A spring cylinder swings between two upright supports on a robot's turret. Design the support; both sides use the same piece, so 120 a year are needed for 60 robots.

Take the swing axis as datum. The turret's machined pad lies 160 mm below it and is 140 mm long, along the cylinder, by 40 mm wide. It can take M16 threads and a 16 mm dowel. The cylinder's boss ends 2 mm from the support's inner face.

A 50 mm pin comes in from outside, goes right through and stands out 21 mm, to enter the boss. Its head is 96 mm across, with four M8 screws on a 78 circle.

Each support carries half of a 52 kN pull. The pull points along the pad, between 14 degrees below and 17 degrees above level. It changes with every cycle but never reverses. The site is indoors and dusty.

Each block takes 26 kN, of which 25 kN acts level at 160 mm above the pad: 4.0 kN m at the foot. I use the pad's full length of 140 mm. With the bolt holes taken out, bending there is about 40 MPa, low for ductile iron.

A plain upright slab, sand cast with 1.5 degrees of draft, is enough. There is no core beyond the pin's hole, and one pattern serves both sides.

Two M16 bolts pass down through the whole height, 54 mm either side of the pin. With the pull's upward part added, tipping about the front edge asks about 4.5 / 0.124 = 36 kN of the rear bolt. The long bolts also keep the slab pressed together and stretch enough to hold their preload.

A 100 mm boss stands 2 mm proud, so only it is faced for the pin's head. The sole is milled from 2.5 mm of stock, and 30 mm spot faces seat the bolt heads. A 16 mm dowel hole in the sole places the block.

CAD program (OpenSCAD, mm):

```openscad
// Trunnion block, drawn lying on its inner face: z runs outward along the swing axis, and y points up on the robot.

$fn = 96;
eps = 0.01;

LEAD_IN = 1;
SHELF_Z = 720;
TRUNNION = [-335, 880];
BLOCK_W = 140;
BLOCK_T = 40;
BLOCK_BOLTS = 108;
BLOCK_SHOULDER = 38;
TRUNNION_PIN = [96, 78];
TRUNNION_D = 50;
PITCH = 1.25;     // M8
TAP_DRILL = 6.8;  // M8
CLEAR = 17.5;     // M16
DRAFT = 1.5;

BLOCK_DROP = TRUNNION[1] - SHELF_Z;
BLOCK_RAW = 2.5;
BOLT_SEAT = 30;

module block_top() {
    for (side = [-1, 1])
        translate([side * BLOCK_BOLTS / 2, BLOCK_SHOULDER, BLOCK_T / 2])
            rotate([-90, 0, 0])
                children();
}

module block_sole() {
    translate([0, -BLOCK_DROP, BLOCK_T / 2])
        rotate([90, 0, 0])
            children();
}

// A hole down from the origin, open at the top.
module drill(d, deep) {
    translate([0, 0, -deep])
        cylinder(d = d, h = deep + eps);
}

module tapped(m, deep) {
    drill(m, deep);
    drill(TAP_DRILL, deep + 3 * PITCH);
}

module boss(foot, top, edge) {
    slope = (foot - top) / BLOCK_T;
    z = BLOCK_T - edge;
    rotate_extrude($fn = 240)
        hull() {
            polygon([[0, 0], [foot, 0], [0, BLOCK_T]]);
            translate([foot - slope * z - edge * sqrt(1 + slope * slope), z])
                circle(edge);
        }
}

module trunnion_block_casting() {
    low = -BLOCK_DROP - BLOCK_RAW;
    high = BLOCK_SHOULDER + BLOCK_RAW;
    thick = BLOCK_T - 2;
    size = [BLOCK_W, high - low];
    inset = 2 * thick * tan(DRAFT);

    translate([0, (low + high) / 2, 0])
        linear_extrude(height = thick, scale = [1 - inset / size[0], 1 - inset / size[1]])
            square(size, center = true);
    boss(51, 50, 1);
}

module pin_seat() {
    r = TRUNNION_D / 2;
    rotate_extrude($fn = 240)
        polygon([
            [0, eps], [r + LEAD_IN + eps, eps], [r, -LEAD_IN],
            [r, -BLOCK_T - 1], [0, -BLOCK_T - 1]
        ]);
}

module trunnion_block_holes() {
    translate([0, 0, BLOCK_T]) {
        pin_seat();
        // pin screws
        for (k = [0:3])
            rotate([0, 0, 45 + 90 * k])
                translate([TRUNNION_PIN[1] / 2, 0, 0])
                    tapped(8, 18);
    }
    // foot bolts
    block_top() drill(CLEAR, BLOCK_DROP + BLOCK_SHOULDER + 1);
    // dowel
    block_sole() drill(16, 21);
}

difference() {
    trunnion_block_casting();

    // machined sole
    translate([-BLOCK_W, -BLOCK_DROP - 2 * BLOCK_RAW, -1])
        cube([2 * BLOCK_W, 2 * BLOCK_RAW, BLOCK_T + 2]);

    // bolt seats
    block_top() cylinder(d = BOLT_SEAT, h = BLOCK_RAW + eps);

    trunnion_block_holes();
}
```
